The belly panel of a robot is a curved ABS skin, 3 mm thick, and this part joins its lower end to the frame. The frame offers two M4 nuts, 134 mm to each side of the centreline and 660 mm above the floor, in flat faces 68 mm in front of the robot's middle. Between them, frame posts reach to 65 mm. In line with each nut the panel has a 9 mm hole for a screwdriver and the screw; its inside lies about 85 mm in front of the middle there and slopes away by some 35 degrees. No screw head may stand on the outside. The worst push on the panel is 100 N. One serves the front and one the back, so 200 a year.

Each nut needs a pillar between a flat face and a sloping, curved skin. Printing in nylon powder lets me cut the pillars' ends to the panel's own curve, less 0.15 mm for glue. They are 23 mm across, which gives more than 350 mm² of glue each; 100 N on one alone is 0.3 MPa.

An 8.6 mm bore continues the panel's hole inward and stops 4 mm short of the frame. An M4 cap screw drops through, sits on that floor out of sight, and passes a 4.5 mm hole into the nut.

A bridge, 5 mm thick and 12 mm high, joins the two pillars. It keeps them 268 mm apart while the glue sets, so both screws find their nuts. It lies flush with the pillars' feet, 3 mm in front of the frame posts.

The part in CadQuery (millimetres):

```python
"""Lower panel mount."""

import math
import cadquery as cq

CLEAR = {3: 3.4, 4: 4.5, 5: 5.5, 6: 6.6, 8: 9}  # clearance holes, ISO 273
GLUE = 0.15
TORSO_ROWS = ((410, 170, 104, 8, 2.7, 0), (440, 180, 112, 8, 2.7, 0), (480, 187, 118, 8, 2.8, 0), (560, 187, 123, 8, 2.8, 0), (650, 185, 128, 8, 2.8, 0), (800, 183, 138, 8, 3, 0),
              (925, 183, 153, 8, 3.3, 0), (1040, 183, 170, 8, 3.3, 0), (1110, 182, 173, 8, 3.3, 0), (1154, 177, 167, 8, 3.3, 0), (1197, 162, 144, 8, 3.3, -0.02),
              (1226, 147, 108, 8, 3.2, -0.04), (1241, 136, 66, 8, 3, -0.05), (1245, 116, 26, 8, 2.8, -0.05))  # the front half; the back is the same
TORSO_DRAFT = 3
SHELL_BRACKET_Y = 68
SHELL_WALL = 3
SHELL_GAP = 0.3
BELLY_INSET = SHELL_WALL + SHELL_GAP
PANEL_INSET = BELLY_INSET + SHELL_WALL + 0.2
PANEL_HOLE_X = 134
PANEL_HOLE_Z = (925, 660)
SHELL_HOLE = 9
BOSS_D = 23


def evened(rows, step):
    """Rows at even steps, on curves that pass through the given ones and never overshoot them."""
    steps = [math.hypot(b[0] - a[0], max(abs(b[1] - a[1]), abs(b[2] - a[2]))) for a, b in zip(rows, rows[1:])]
    rates = [[(v - u) / h for u, v in zip(a, b)] for a, b, h in zip(rows, rows[1:], steps)]
    slopes = [rates[0], *([2 * p * q / (p + q) if p * q > 0 else 0 for p, q in zip(a, b)] for a, b in zip(rates, rates[1:])), rates[-1]]
    out, count = [], round(sum(steps) / step)
    for i in range(count + 1):
        s, k = i * sum(steps) / count, 0
        while k < len(steps) - 1 and s > steps[k]:
            s, k = s - steps[k], k + 1
        t, h = s / steps[k], steps[k]
        out.append([(1 + 2 * t) * (1 - t) ** 2 * a + t * (1 - t) ** 2 * h * p + t * t * (3 - 2 * t) * b + t * t * (t - 1) * h * q for a, b, p, q in zip(rows[k], rows[k + 1], slopes[k], slopes[k + 1])])
    return out


def front_line(row, draft=0, count=20):
    """Points along the front half of a row's outline, from +x to -x; its sides lean in by the draft."""
    z, a, b, y, n, rise = row
    lean = math.tan(math.radians(draft)) * b
    turns = [k * math.pi / 400 for k in range(401)]
    depths = [math.sin(t) ** (2 / n) if 0 < k < 400 else 0 for k, t in enumerate(turns)]
    fine = [((a - lean * d) * math.copysign(abs(math.cos(t)) ** (2 / n), math.cos(t)), d) for t, d in zip(turns, depths)]
    run = [0]
    for p, q in zip(fine, fine[1:]):
        run.append(run[-1] + math.hypot((q[0] - p[0]) / a, q[1] - p[1]))
    between = []
    for k in range(1, count):
        s = run[-1] * k / count
        i = sum(r <= s for r in run) - 1
        between.append([u + (v - u) * (s - run[i]) / (run[i + 1] - run[i]) for u, v in zip(fine[i], fine[i + 1])])
    return [cq.Vector(x, y - b * d, z + rise * b * d) for x, d in (fine[0], *between, fine[-1])]


def skin(rows, inset=0, draft=0):
    """The smooth front half through the rows, or the one that lies inset inside it, closed at its top."""
    rows = evened(rows, 18)
    lines = [front_line(row, draft) for row in rows]
    lean, last, wires = math.tan(math.radians(draft)), len(rows) - 1, []
    for k, (row, line) in enumerate(zip(rows, lines)):
        points = []
        ends = [cq.Vector(-lean, -1, row[5]).normalized(), cq.Vector(-lean, 1, -row[5]).normalized()]
        for i, along in enumerate([ends[0], *(q - p for p, q in zip(line, line[2:])), ends[1]]):
            if k == last:
                inward = cq.Vector(0, -row[5], -1).normalized()
            else:
                along = cq.Vector(0, along.y, along.z) if i in (0, len(line) - 1) else along
                inward = along.cross(lines[k + 1][i] - lines[max(k - 1, 0)][i]).normalized()
                if k == 0:
                    inward = cq.Vector(inward.x, inward.y, 0) * (1 / (1 - inward.z**2))
            points.append(line[i] + inward * inset)
        reach = (points[1] - points[0]).Length
        front = cq.Edge.makeSpline(points, tangents=[way * reach for way in ends], parameters=[float(i) for i in range(len(points))], scale=False)
        wires.append(cq.Wire.assembleEdges([front, cq.Edge.makeLine(points[-1], points[0])]))
    return cq.Solid.makeLoft(wires)


def torso_skin(inset=0):
    return skin(TORSO_ROWS, inset, TORSO_DRAFT)


x = PANEL_HOLE_X
y = SHELL_BRACKET_Y
z = PANEL_HOLE_Z[1]
inset = PANEL_INSET

back = cq.Workplane("XZ", origin=(0, -y, z))
holes = [(x, 0), (-x, 0)]

mount = (
    back.rect(2 * x, 12).extrude(5)
    .union(back.pushPoints(holes).circle(BOSS_D / 2).extrude(110))
    .cut(back.pushPoints(holes).circle(CLEAR[4] / 2).extrude(110))
    .cut(back.workplane(offset=4).pushPoints(holes).circle(SHELL_HOLE / 2 - 0.2).extrude(110))
    .intersect(cq.Workplane(obj=torso_skin(inset + SHELL_WALL + GLUE)))
)

result = mount
```
